This part bolts a sealed window to an ultra-high-vacuum port; 1,000 are needed a year. Measured from its sealing face, it has the ISO 3669 CF50 profile (86 mm outside, recess 61.8 mm, knife tip on 55.9 mm and 0.65 mm deep, 20° outer flank, eight 8.4 mm holes on 72.4 mm) for a copper gasket 61.7 x 2 mm, and helium must reach the gasket's edge at two opposite points midway between holes. The window comes in a Kovar sleeve with a 0.5 mm wall: its neck, 41.5 mm outside, ends 6.4 mm below the sealing face and must be joined there without trapping gas on the vacuum side, and it flares to 48.2 mm at 16.5 mm. Air pushes the sealed sleeve toward the chamber with 135 N (1 bar over the neck's 41.5 mm), bakes reach 350 °C, the view must stay open over 36 mm, and 19 mm of depth is free.

Steel grows about 12 ppm/K more than Kovar, 0.16 mm across the neck in a bake, so a stiff seat would overstrain the sleeve. I put the seat on a thin lip, 0.8 mm thick and 3.5 mm long, that bends with it. A 41.6 mm socket, 0.6 mm deep, locates the neck for welding from the vacuum side; its wall is 0.5 mm, and its step takes the 135 N.

The back bore is 51 mm, clearing the flare by 1.4 mm. At 17 mm thick, the flange covers the sleeve by 0.5 mm. The inner ring leaves a 40 mm view, and a 1 mm deep groove round it slows weld heat on its way to the knife edge.

Two grooves, 1.5 mm deep, pass under the gasket's edge, which sits 1 mm down. The material is 304L, for welding and baking. It is turned from bar in two chuckings; holes and leak grooves are milled before the last cut, which turns the knife edge with both flanks, so that tool marks run round the seal and not across it.

CAD program (FreeCAD, mm):

```python
"""Flange. Its back face lies at z = 0 and its sealing face at z = 17, toward the chamber."""

import math

import FreeCAD as App
import Part
from FreeCAD import Vector

FLANGE_D, FLANGE_T, RIM_CHAMFER, EDGE_BREAK = 86, 17, 0.6, 0.2
BOLTS, BOLT_CIRCLE, BOLT_D, BOLT_CHAMFER = 8, 72.4, 8.4, 0.4
BOLT_START = 180 / BOLTS                # the leak grooves lie midway between holes
RECESS_D = 61.8
KNIFE_D, KNIFE_DEPTH, FLOOR_DEPTH = 55.9, 0.65, 1.2
OUTER_FLANK, INNER_FLANK = 20, 30       # degrees from the face, and from the axis
ROOT_R = 0.5                            # blends flank and wall, just under the squeezed gasket
LEAK_W, LEAK_DEPTH, LEAK_ANGLES = 2.5, 1.5, (0, 180)
VIEW_D, RING_D, RING_DEPTH = 40, 48, 3.5        # the depth runs from the sealing face to the ring's back
RING_BEVEL, RING_CHAMFER = 4, 0.3       # the ring rises toward its bore
RELIEF_W = 1
RELIEF_DEPTH = 1
BORE_D = 51                             # the room round lip and sleeve, open to the air
LIP_BORE, LIP_WALL, LIP_L, LIP_FILLET = 41, 0.8, 3.5, 0.5
SOCKET_L, WELD_PLAY = 0.6, 0.1          # a step in the lip's end locates the sleeve
NECK_BORE, WALL = 40.5, 0.5             # the thin wall bends and spares the glass
KNIFE_Z = FLANGE_T - KNIFE_DEPTH
FLOOR_Z = FLANGE_T - FLOOR_DEPTH
ROOT_Z = KNIFE_Z - (RECESS_D - KNIFE_D) / 2 * math.tan(math.radians(OUTER_FLANK))
FLOOR_D = KNIFE_D - 2 * (KNIFE_Z - FLOOR_Z) * math.tan(math.radians(INNER_FLANK))
LEAK_L = (FLANGE_D - RECESS_D) / 2 + ROOT_R
RELIEF_D = RING_D + 2 * RELIEF_W
RING_Z = FLANGE_T - RING_DEPTH
CREST_D = VIEW_D + 2 * RING_CHAMFER
CREST_Z = FLOOR_Z + (RING_D - CREST_D) / 2 * math.tan(math.radians(RING_BEVEL))
LIP_D = LIP_BORE + 2 * LIP_WALL
LIP_Z = RING_Z - LIP_L
WELD_Z = LIP_Z + SOCKET_L
NECK_D = NECK_BORE + 2 * WALL
SOCKET_D = NECK_D + WELD_PLAY

ORIGIN, AXIS = Vector(0, 0, 0), Vector(0, 0, 1)


def round_piece(*corners):
    """Solid of revolution from corners (diameter, z) or (diameter, z, fillet radius)."""
    points = [Vector(c[0] / 2, 0, c[1]) for c in corners]
    bends = []
    for i, (c, p) in enumerate(zip(corners, points)):
        if len(c) == 2:
            bends.append([p])
            continue
        radius = c[2]
        u = (points[i - 1] - p).normalize()
        v = (points[(i + 1) % len(points)] - p).normalize()
        half = u.getAngle(v) / 2
        start = p + u * (radius / math.tan(half))
        middle = p + (u + v).normalize() * (radius / math.sin(half) - radius)
        end = p + v * (radius / math.tan(half))
        bends.append([start, middle, end])
    edges = []
    for i, bend in enumerate(bends):
        edges.append(Part.makeLine(bends[i - 1][-1], bend[0]))
        if len(bend) == 3:
            edges.append(Part.Arc(*bend).toShape())
    return Part.Face(Part.Wire(edges)).revolve(ORIGIN, AXIS, 360)


flange = Part.makeCylinder(FLANGE_D / 2, FLANGE_T)
flange = flange.makeChamfer(RIM_CHAMFER, [e for e in flange.Edges if isinstance(e.Curve, Part.Circle)])
flange = flange.cut(Part.makeCylinder(VIEW_D / 2, FLANGE_T))

# bevelled ring, knife edge and gasket recess
recess = round_piece(
    (VIEW_D, CREST_Z - RING_CHAMFER), (CREST_D, CREST_Z), (RING_D, FLOOR_Z), (FLOOR_D, FLOOR_Z),
    (KNIFE_D, KNIFE_Z), (RECESS_D, ROOT_Z, ROOT_R), (RECESS_D, FLANGE_T - EDGE_BREAK),
    (RECESS_D + 2 * EDGE_BREAK, FLANGE_T), (VIEW_D, FLANGE_T))
flange = flange.cut(recess)

# relief groove with broken edges
relief = round_piece(
    (RING_D - 2 * EDGE_BREAK, FLOOR_Z), (RING_D, FLOOR_Z - EDGE_BREAK), (RING_D, FLOOR_Z - RELIEF_DEPTH),
    (RELIEF_D, FLOOR_Z - RELIEF_DEPTH), (RELIEF_D, FLOOR_Z - EDGE_BREAK), (RELIEF_D + 2 * EDGE_BREAK, FLOOR_Z),
    (RELIEF_D, FLOOR_Z + EDGE_BREAK), (RING_D, FLOOR_Z + EDGE_BREAK))
flange = flange.cut(relief)

# back bore, weld lip and socket
back = round_piece(
    (0, 0), (BORE_D + 2 * EDGE_BREAK, 0), (BORE_D, EDGE_BREAK), (BORE_D, RING_Z, LIP_FILLET),
    (LIP_D, RING_Z, LIP_FILLET), (LIP_D, LIP_Z), (SOCKET_D, LIP_Z), (SOCKET_D, WELD_Z),
    (LIP_BORE, WELD_Z), (LIP_BORE, RING_Z), (0, RING_Z))
flange = flange.cut(back)

# M8 clearance holes, chamfered on both faces
hole = round_piece(
    (0, 0), (BOLT_D + 2 * BOLT_CHAMFER, 0), (BOLT_D, BOLT_CHAMFER), (BOLT_D, FLANGE_T - BOLT_CHAMFER),
    (BOLT_D + 2 * BOLT_CHAMFER, FLANGE_T), (0, FLANGE_T))
hole = hole.translated(Vector(BOLT_CIRCLE / 2, 0, 0))
for i in range(BOLTS):
    flange = flange.cut(hole.rotated(ORIGIN, AXIS, BOLT_START + i * 360 / BOLTS))

# round-bottomed leak grooves with broken edges lead helium to the gasket
leak_x = FLANGE_D / 2 - LEAK_L
leak_z = FLANGE_T - LEAK_DEPTH + LEAK_W / 2
sides = [Vector(leak_x, y, z) for y, z in (
    (LEAK_W / 2, leak_z), (LEAK_W / 2, FLANGE_T - EDGE_BREAK), (LEAK_W / 2 + EDGE_BREAK, FLANGE_T),
    (-LEAK_W / 2 - EDGE_BREAK, FLANGE_T), (-LEAK_W / 2, FLANGE_T - EDGE_BREAK), (-LEAK_W / 2, leak_z))]
bottom = Part.Arc(sides[-1], Vector(leak_x, 0, FLANGE_T - LEAK_DEPTH), sides[0]).toShape()
profile = Part.Wire(Part.makePolygon(sides).Edges + [bottom])
leak = Part.Face(profile).extrude(Vector(2 * LEAK_L, 0, 0))     # runs out past the rim
for a in LEAK_ANGLES:
    flange = flange.cut(leak.rotated(ORIGIN, AXIS, a))

result = flange
Part.show(result)
```
